Inside a small diving lamp, a part is needed that throws the light forward and also keeps the LED board pressed on its cooling pad. The bore is 22.5 mm. Count z from 0.8 mm behind the glass, inward: an O-ring of 20 mm bore and 1 mm cord sits in that gap and supplies the pressing force, and the face of the board, which is 22 mm across, is at z = 3.7. The 8 W emitter in its middle is 5 mm square and 3.1 mm high. Wires are soldered to the board round a 3 mm hole, 7 mm off centre, and must not be crushed. The space is dry but warm. With two lamps to a vehicle, 6,000 are made a year.

Force must pass from the O-ring to the board without touching emitter or wires. An outer skirt does that: a rim from 20 to 22.3 mm takes the O-ring, and the skirt below it, about 1 mm thick, stands on the board's edge at z = 3.7.

The reflecting face is a shallow cone from 20 mm at the front down to an 8.2 mm hole. The emitter measures 7.1 mm across its corners, which leaves about 0.55 mm all round when both are centred. The board can lie 0.25 mm off centre in the bore and the reflector 0.1 mm the other way, which leaves 0.2 mm at worst. With a 7.6 mm hole the cone could land on a corner of the emitter by about 0.1 mm. The cone ends 0.3 mm above the board and never bears on it.

Its back is hollow, which keeps the walls near 1 mm for even cooling in the mould, and leaves 1.2 mm over the board at the middle of the wires' hole. At the hole's inner edge it is only 0.65 mm, at the outer edge 1.8 mm, so the wires must be soldered on the outer side.

I choose white polycarbonate. It stands the warmth near an 8 W emitter better than ABS, and white plastic reflects without plating. The part draws straight from a two-part mould.

The model, in CadQuery:

```python
"""Reflector. An O-ring between it and the glass presses the LED board onto its pad."""

import cadquery as cq

REFLECTOR_D = 22.4
REFLECTOR_H = 3.7
EMITTER_HOLE = 8.2  # clears the emitter's corners with board and reflector off centre


def half(*corners):
    """A half section in the XZ plane from corners (diameter, z)."""
    return cq.Workplane("XZ").polyline([(d / 2, z) for d, z in corners]).close()


result = half(
    (20, 0), (REFLECTOR_D - 0.1, 0), (REFLECTOR_D - 0.2, REFLECTOR_H), (20.2, REFLECTOR_H), (20.1, 1.4), (19.4, 1.4),
    (EMITTER_HOLE + 1, REFLECTOR_H - 0.3), (EMITTER_HOLE, REFLECTOR_H - 0.3), (EMITTER_HOLE, REFLECTOR_H - 1.3), (20, 0.2),
).revolve(360, (0, 0, 0), (0, 1, 0))
```
